On a robot's turning tool plate, this block supports the moving end of an energy chain and holds a spare hose guide. Take the plate's surface under the middle of the guide's seat as datum, with x along the block and y across it. The plate has clearance holes for M6 screws from below at (−22, −10), (−22, 10) and (22, 0); they reach 10 mm into the block. The guide is a tube of 30.05 mm outside diameter, pressed in along y, with its axis 21 mm up. The chain's curved shoe lies 14 mm above the plate, begins at x 43, and is held by M6 screws from above at (56.8, 0.6) and (75.1, 5.6), which reach down 10 mm. Chain and lines pull with less than 50 N. 600 blocks are needed each year.

The forces are small; the task is to put five threads and a press fit in the right places. A block milled from 6061-T6 flat bar does this in one piece, and anodising protects it.

In side view it is an L. The upright, 60 mm long and 42 mm high, surrounds the guide's bore with 6 mm of metal below and above. The block is 40 mm wide, which gives the guide a long seat.

The three screws from below stand at x ±22, outside the bore. Their holes pass it with 5 mm of wall, so they can be threaded 13 mm deep although the bore starts 6 mm up.

The foot runs out to x 86 at 14 mm height and carries the shoe. Its two threads go right through. A 9 mm radius joins foot and upright and ends at x 39, just short of the shoe.

CAD program (CadQuery, mm):

```python
"""Shoe block, drawn in side view: X along the block, Y up from the plate, Z across. The origin is the brief's datum; the brief's y is -Z here."""

import math
import cadquery as cq

PITCH = {6: 1}

FLANGE_RIM = 15
TOOL_PLATE = 10
TOOL_PLATE_TOP = FLANGE_RIM + TOOL_PLATE
BLOCK, BLOCK_HEIGHT, BLOCK_FOOT, GUIDE_TUBE = (-8, -212, TOOL_PLATE_TOP), 42, 14, 30  # the guide is spare, for a tool with more hoses
BLOCK_SCREWS = [(-22, -10), (-22, 10), (22, 0)]
SHOE_RADII = (200, 234)
SHOE_CIRCLE = sum(SHOE_RADII) / 2
SHOE_SCREWS = [
    (SHOE_CIRCLE * math.cos(math.radians(a)) - BLOCK[0], SHOE_CIRCLE * math.sin(math.radians(a)) - BLOCK[1])
    for a in (-77, -72)
]
BLOCK_SIDE = [(-30, 0), (86, 0), (86, BLOCK_FOOT), (30, BLOCK_FOOT), (30, BLOCK_HEIGHT), (-30, BLOCK_HEIGHT)]  # in side view: (x, height)
BLOCK_WIDTH = 40
SCREW, SCREW_DEPTH = 6, 13

# The block, with its fillets
casting = cq.Workplane("XY").polyline(BLOCK_SIDE).close().extrude(BLOCK_WIDTH / 2, both=True)
casting = casting.edges("|Z and (<Y or >X)").fillet(1)
casting = casting.edges("|Z and >Y").fillet(8)
casting = casting.edges("|Z").edges(cq.selectors.NearestToPointSelector((30, BLOCK_FOOT, 0))).fillet(9)

# The guide tube's bore, with a lead-in
casting = (
    casting.faces(">Z")
    .workplane(origin=(0, BLOCK_HEIGHT / 2, BLOCK_WIDTH / 2))
    .hole(GUIDE_TUBE)
)
casting = casting.faces(">Z").edges(cq.selectors.RadiusNthSelector(-1)).chamfer(0.8)

# Tapped holes from the plate. A tap drill goes three pitches past the thread.
core = SCREW - PITCH[SCREW]
floor = SCREW_DEPTH + 3 * PITCH[SCREW]
tapped = (
    cq.Workplane("XY")
    .polyline([
        (0, 0),
        (SCREW / 2, 0),
        (SCREW / 2, SCREW_DEPTH),
        (core / 2, SCREW_DEPTH),
        (core / 2, floor),
        (0, floor + 0.3 * core),
    ])
    .close()
    .revolve(360, (0, 0), (0, 1))
)
for x, y in BLOCK_SCREWS:
    casting = casting.cut(tapped.translate((x, 0, -y)))

# The shoe's screws, tapped through the foot
plate = cq.Plane(origin=(0, 0, 0), xDir=(1, 0, 0), normal=(0, 1, 0))
casting = casting.cut(cq.Workplane(plate).pushPoints(SHOE_SCREWS).circle(SCREW / 2).extrude(BLOCK_FOOT))

result = casting
```
